- Holds a thinned 200 mm wafer by vacuum while it is rinsed and spun dry at 3000 rpm.
- Datum: motor axis; z = 0 on the motor's flange. The wafer lies at z = 55.
- Motor shaft: 14 mm across, ends at z = 35, with a flat at z = 22 and a 5 mm vacuum bore. Torque 0.64 N m rated, 1.9 N m at peak.
- An O-ring 14 x 1.5 must seal the shaft near z = 31.
- A porous ceramic disc, 185.9 mm across and 8 mm thick, is bonded in, flush with the wafer's plane.
- Under it stands a fixed boss 112 mm across, its top at z = 12, with a shaft seal that should stay out of the spray.
- A splash guard with a 220 mm mouth passes round it.
- Deionised water and traces of slurry.
- One per machine: 120 a year.

The table must be light, true and proof against water, so I turn it from aluminium 6061 and anodise it. At 3000 rpm its rim runs at 31 m/s, which stresses it by only about 2.6 MPa.

The disc is 196 mm across, leaving a 5 mm rim round the ceramic and 12 mm to the guard's mouth. It is 18 mm thick: 8 mm for the ceramic and 10 mm of floor. Three ring grooves and a cross, 4 mm wide and 2 mm deep, spread the vacuum under the ceramic from a 6 mm centre hole.

The disc reaches far over the 112 mm boss and works as an umbrella for the shaft seal. Its 28 mm hub comes down to z = 14, 2 mm above the boss. Hub, 14.03 mm bore and O-ring groove are turned in one chucking, so they share one axis. An M4 set screw at z = 22 bears on the shaft's flat.

The model, in CadQuery:

```python
"""Spin table. From the motor's flange."""

import cadquery as cq

SNUG = 0.03  # play of ground pilots and reamed hubs
EDGE = 0.5  # broken edges
CHUCK_Z = 960  # the chucks' faces
POROUS_T = 8
GROOVE_W = 4
GROOVE_DEEP = 2
DECK_Z = (845, 860)
PAD_D = 196
PAD_POROUS = 186
BOWL_SEAT = 45  # of the motor under a sink's boss
SET_SCREW_Z = 22
SPIN_SEAL_Z = 31
SPIN_SHAFT_D = 14
SPIN_HUB_D = 28
SPIN_TABLE_T = 18
SPIN_BORE = 6
SPIN_GROOVE = (16.4, 2)  # diameter, width
HUB_CLEAR = 14
SPIN_SHAFT_L = 35


def groove_rings(d):
    return (d - 30, d - 85, d - 140)


def grooves(rings, width, z, deep):
    """Ring grooves, linked by a cross, that spread the vacuum."""
    floor = cq.Workplane("XY", origin=(0, 0, z - deep))
    across = max(rings) + width / 2
    pattern = floor.slot2D(across, width).extrude(deep)
    pattern = pattern.union(floor.slot2D(across, width, 90).extrude(deep))
    for ring in rings:
        pattern = pattern.union(floor.circle((ring + width) / 2).circle((ring - width) / 2).extrude(deep))
    return pattern


top = CHUCK_Z - DECK_Z[1] - BOWL_SEAT
under = top - SPIN_TABLE_T
seat = top - POROUS_T
shaft_r = (SPIN_SHAFT_D + SNUG) / 2
hub_r = SPIN_HUB_D / 2
pad_r = PAD_D / 2
porous_r = PAD_POROUS / 2

part = (
    cq.Workplane("XZ")
    .polyline([
        (shaft_r, HUB_CLEAR + EDGE),
        (shaft_r + EDGE, HUB_CLEAR),
        (hub_r - EDGE, HUB_CLEAR),
        (hub_r, HUB_CLEAR + EDGE),
        (hub_r, under - 3),
        (hub_r + 3, under),
        (pad_r - EDGE, under),
        (pad_r, under + EDGE),
        (pad_r, top - EDGE),
        (pad_r - EDGE, top),
        (porous_r + EDGE, top),
        (porous_r, top - EDGE),
        (porous_r, seat),
        (SPIN_BORE / 2, seat),
        (SPIN_BORE / 2, SPIN_SHAFT_L),
        (shaft_r, SPIN_SHAFT_L),
    ])
    .close()
    .revolve(360, (0, 0, 0), (0, 1, 0))
)

# O-ring 14 x 1.5
seal = (
    cq.Workplane("XY", origin=(0, 0, SPIN_SEAL_Z - SPIN_GROOVE[1] / 2))
    .circle(SPIN_GROOVE[0] / 2)
    .circle(SPIN_SHAFT_D / 2)
    .extrude(SPIN_GROOVE[1])
)
set_screw = cq.Workplane("YZ", origin=(hub_r, 0, SET_SCREW_Z)).circle(4 / 2).extrude(-9)

result = (
    part.cut(seal)
    .cut(grooves(groove_rings(PAD_POROUS), GROOVE_W, seat, GROOVE_DEEP))
    .cut(set_screw)
)
```
